A small servo motor hangs in a window in the side of a robot's elbow housing and turns the forearm's gear by a toothed belt. Design what holds it.

Datum: motor axis and motor flange; "up" is out of the window.
- Motor: 60 square, spigot 50 × 3, four holes for M5 on a 70 circle. Its pulley's hub starts 12 in front of the flange.
- The housing's side face is 11.5 above the axis. The window is 74 wide, centred on the axis.
- Two M4 threads in that face, 45 to each side, 5 in front of the flange.
- The gear's axis is 62.5 below. Belt tension must be adjustable.
- A cover's inside is 43 above the side face.

The belt pulls with about 120 N and the motor weighs 1.2 kg. 100 a year.

The bracket can be a flat plate that stands across the window, with the motor on one face and an ear on each side that rests on the housing. No bend is needed, and the laser cuts the whole outline.

It is 10 thick, which fits before the pulley's hub at 12. The M4 screws go down through the ears, inside the plate's thickness, and 4.5 holes leave 2.75 of metal on each side. The motor's M5 screws are 16 long and pass its 7 mm flange, so they reach 9 into the same 10 mm: 1.8 diameters of thread, enough in 6061. With 120 N to hold, aluminium is strong enough.

The body is 64 wide, so it drops through the 74 window, and the ears reach 50 to each side. Their underside is 12.5 above the axis, 1 more than the side face: a 1 mm shim goes under each ear, and a thinner or thicker one sets the belt. The motor's seat is bored to 50 H7 on the mill, because it places the shaft. Radii of 3 ease the ears' corners.

The part in CadQuery (millimetres):

```python
"""J4 motor bracket; J4 is the axis that the forearm turns on, J3 the elbow's.

The origin lies on J3. The motor's axis runs along x at y = 200, z = 62.5, with its flange at x = 220 and its shaft toward +x; +z is up, out of the window.
"""

import cadquery as cq

ELBOW_RISE = 200  # J3 to the J4 axis
TAP = 5
CLEARANCE = 4.5

# AC servo motor 200 W, 60 frame
SERVO_SPIGOT = 50
SERVO_CIRCLE = 70
SERVO_SHAFT = 30
SEAT_LEAD = 0.5  # lead-in chamfer

REDUCER_SHAFT = 33  # the input: length below the flange
BELT_PITCH = 5
PULLEY_TEETH = 30
J4_BELT = 275  # pitch length
J4_CENTRES = (J4_BELT - BELT_PITCH * PULLEY_TEETH) / 2
J4_SEAT = 284
ELBOW_SIDE = 74
BRACKET_WIDTH = 64
BRACKET_SPAN = 100  # over the ears
BRACKET_THICK = 10
BRACKET_EAR = 10
SHIM = 1
J4_PULLEY_X = J4_SEAT - REDUCER_SHAFT
J4_MOTOR_X = J4_PULLEY_X - SERVO_SHAFT - 1
EAR_Z = ELBOW_SIDE + SHIM - J4_CENTRES

motor_plane = cq.Workplane("YZ", origin=(J4_MOTOR_X, ELBOW_RISE, J4_CENTRES))
ear_top = cq.Workplane("XY", origin=(J4_MOTOR_X + BRACKET_THICK / 2, ELBOW_RISE, ELBOW_SIDE + SHIM + BRACKET_EAR))

# The plate with its two ears
plate = (
    motor_plane.rect(BRACKET_WIDTH, BRACKET_WIDTH)
    .extrude(BRACKET_THICK)
    .union(
        motor_plane.center(0, EAR_Z + BRACKET_EAR / 2)
        .rect(BRACKET_SPAN, BRACKET_EAR)
        .extrude(BRACKET_THICK)
    )
    .edges("|X and (not (<Y or >Y or <Z or >Z))")
    .fillet(3)
    .edges("|X and (<Y or >Y)")
    .fillet(1)
    .edges("|X and (<Z or >Z)")
    .fillet(4)
)

# The seat of the motor's spigot
plate = (
    plate.copyWorkplane(motor_plane)
    .circle(SERVO_SPIGOT / 2)
    .cutBlind(BRACKET_THICK)
    .faces("<X")
    .edges("%CIRCLE")
    .edges(cq.selectors.RadiusNthSelector(-1))
    .chamfer(SEAT_LEAD)
)

# Tapped holes for the motor, drilled holes down through the ears
result = (
    plate.copyWorkplane(motor_plane)
    .polarArray(SERVO_CIRCLE / 2, 45, 360, 4)
    .circle(TAP / 2)
    .cutBlind(BRACKET_THICK)
    .copyWorkplane(ear_top)
    .pushPoints([(0, -45), (0, 45)])
    .hole(CLEARANCE, BRACKET_EAR + SHIM + 0.5)
)
```
